- What it does: drives a servo's output gear, and its axis also carries a loose gear. Heights run downwards from its upper thrust face.
- Output gear: 42 teeth, module 0.4, 25°, shift -0.3, 11 mm away, teeth from 3.5 to 8.7 mm. Mesh force 121 N at stall.
- It is turned by an aluminium wheel, 3 mm thick, at 0.1 to 3.1 mm, with 0.31 N·m. The wheel's bore can be cut to suit.
- Brass bushes, 2 mm bore and 2.1 mm long: one just above the datum, one starting 12.2 mm below it. They react about 90 N and 67 N.
- Between 8.8 and 12.2 mm a loose bronze gear, 2 mm bore, spins on the same axis.
- Keep within 7.2 mm diameter.
- About 250 rpm, reversing, greased. Make 100,000 a year.

Pinion and pins are one piece of 16MnCr5. Separate pins would need a bore through a small, heavily loaded gear. The pins are 1.98 mm, giving 0.02 mm of play. The upper is 2 mm long, and the lower is 5.4 mm because it passes through the loose gear before reaching its bush.

The lower pin is the critical section: 67 N at 4.4 mm from its root, over 0.76 mm³, is 390 MPa. Case hardening covers that, the tooth contact and the running surfaces together. Pins, collars and stubs are ground afterwards.

The centre distance sets 13 teeth, shifted +0.3, with 6.24 mm tips. Teeth run from 3.1 to 8.7 mm, the whole width of the output gear, with a 0.2 mm chamfer at the far end.

Where the wheel sits, the same teeth are turned down to 5.62 mm stubs that lock in its broached bore. The shoulder left by the full teeth locates the wheel. Collars of 2.9 mm at each end take the thrust, and the pin ends are chamfered to find their bores.

The model, in build123d:

```python
"""Third pinion, drawn upside down: z = 0 is its upper thrust face, at the wheel's end, and z runs downwards in the servo."""

import math
from collections import namedtuple
from build123d import *

EDGE, LEAD_IN = 0.2, 0.3
Gear = namedtuple("Gear", "module teeth shift backlash pressure_angle", defaults=(20,))
SHIFT = 0.3
PINION_LASH = 0.01
OUTPUT_PRESSURE_ANGLE = 25  # stouter teeth where a knock on the horn arrives
PINION_3 = Gear(0.4, 13, SHIFT, PINION_LASH, OUTPUT_PRESSURE_ANGLE)


def tip_d(gear):
    return gear.module * (gear.teeth + 2 + 2 * gear.shift)


PIN_BORE, PIN_PLAY = 2, 0.02
PIN_D, PIN_L, COLLAR_D = PIN_BORE - PIN_PLAY, 2, 2.9  # a pin's length in its bush, and the thrust collar at its root
FACE_3 = 3
PINION_1_L = 3.4
PINION_3_L = 8.8
Seat = namedtuple("Seat", "bore stub")  # a pinion's teeth are turned down to stubs, and its wheel's bore is broached to their form
SEAT_3 = Seat(5, 5.6)
STUB_GRIP = 0.02
PROUD = 0.1
SIDES = (1, -1)


def polar(radius, angle):
    return radius * math.cos(math.radians(angle)), radius * math.sin(math.radians(angle))


def level(z):
    return Plane.XY.offset(z)


def half_section(*points):
    """Radius and height round a turned piece."""
    with BuildSketch(Plane.XZ) as sketch:
        with BuildLine():
            Polyline(*points, close=True)
        make_face()
    return sketch.sketch


def root_d(gear):
    return tip_d(gear) - 4.5 * gear.module


def half_tooth_angle(gear, r):
    """Degrees from a tooth's middle to its involute flank, at radius r."""
    pressure, pitch_r = math.radians(gear.pressure_angle), gear.module * gear.teeth / 2
    tooth = gear.module * (math.pi / 2 + 2 * gear.shift * math.tan(pressure)) - gear.backlash
    roll = math.acos(min(pitch_r * math.cos(pressure) / r, 1))
    return math.degrees(tooth / (2 * pitch_r) + math.tan(pressure) - pressure - math.tan(roll) + roll)


def tooth_gaps(gear, z=0):
    """The involute gaps that the hob cuts; one tooth points along +x."""
    base_r, root_r, out_r = polar(gear.module * gear.teeth / 2, gear.pressure_angle)[0], root_d(gear) / 2, tip_d(gear) / 2 + 0.02

    def flank(r, side):
        return polar(r, side * (180 / gear.teeth - half_tooth_angle(gear, r)))

    start_r = max(base_r, root_r)
    with BuildSketch(mode=Mode.PRIVATE) as gap:
        with BuildLine():
            for side in SIDES:
                ThreePointArc(flank(start_r, side), flank(0.6 * start_r + 0.4 * out_r, side), flank(out_r, side))
                if root_r < base_r:
                    Line(flank(root_r, side), flank(base_r, side))
            Line(flank(root_r, 1), flank(root_r, -1))
            Polyline(flank(out_r, 1), (out_r + gear.module / 2, 0), flank(out_r, -1))
        make_face()
    with BuildSketch(level(z)) as gaps:
        with PolarLocations(0, gear.teeth, start_angle=180 / gear.teeth):
            add(gap.sketch)
    return gaps.sketch


def stub_profile(gear, length, seat, seat_l):
    """Radius and height of a pinion between its thrust collars; next to z = 0 the teeth are stubs that lock in the wheel."""
    collar, stub, tip, shoulder, top = COLLAR_D / 2, (seat.stub + STUB_GRIP) / 2, tip_d(gear) / 2, PROUD + seat_l, length - PROUD
    return [(collar, 0), (collar, PROUD), (stub - EDGE, PROUD), (stub, PROUD + EDGE), (stub, shoulder), (tip, shoulder), (tip, top - EDGE), (tip - EDGE, top),
            (collar, top), (collar, length)]


gear = PINION_3
length = PINION_3_L
seat = SEAT_3
seat_l = FACE_3
far_pin = PINION_1_L + PIN_L

pin, end = PIN_D / 2, length + far_pin
with BuildPart() as pinion:
    revolve(half_section((0, -PIN_L), (pin - EDGE, -PIN_L), (pin, LEAD_IN - PIN_L), (pin, 0), *stub_profile(gear, length, seat, seat_l),
                         (pin, length), (pin, end - LEAD_IN), (pin - EDGE, end), (0, end)))
    extrude(tooth_gaps(gear), length, mode=Mode.SUBTRACT)

result = pinion.part
```
